Design the piece that ties a robot's stand to the concrete at each inside corner of its floor frame. Two steel tubes, both 80 mm high and lying on the floor, meet there at a right angle and are welded together along that corner. From the corner, the first tube runs on for 365 mm; the second has more length than you need. Your piece joins onto both tubes and takes one bonded M20 anchor, whose washer is 37 mm across.

At worst the anchor pulls up with 8 kN and sideways with 4.4 kN. The installer drills the concrete through your piece, with the tubes already in place, so leave room for the drill and for a socket on the nut. We use 1,600 a year.

A flat plate in the corner can be welded along both tubes, so neither weld has to hold the anchor alone. I make it a near-triangle of 245 × 335 mm, since the far corner of a rectangle would carry little.

The hole sits 80 mm from one tube and 65 from the other, which clears a drill and a socket beside the 80 mm walls. It is 24 mm wide, so an M20 anchor may stand 2 mm off.

At 15 mm thick, the plate holds even if only the nearer edge worked: 8 kN × 65 mm over a 235 mm weld line gives 59 MPa, a quarter of S235's yield. The inner corner is cut off by 10 mm to pass over the tubes' own weld. The outline and the hole come off the laser in one cut.

The part in build123d (millimetres):

```python
"""Anchor plate."""

from functools import cache
from build123d import *

ANCHOR_PLATE = (245, 335, 15)
ANCHOR_AT = (80, 65)
DOWN = (Align.CENTER, Align.CENTER, Align.MAX)
CUT = Mode.SUBTRACT


def holes(places, d, depth, over=0):
    """Plain holes; each place lies on the face, with z pointing out of it."""
    with Locations(*[at * Pos(0, 0, over) for at in places]):
        Cylinder(d / 2, depth + over, align=DOWN, mode=CUT)


@cache
def make_anchor_plate():
    width, depth, t = ANCHOR_PLATE
    with BuildPart() as plate:
        with BuildSketch():
            Polygon((10, 0), (width, 0), (width, 10), (10, depth), (0, depth), (0, 10), align=None)
        extrude(amount=t)
        holes([Pos(*ANCHOR_AT, t)], 24, t)
    return plate.part


result = make_anchor_plate()
```
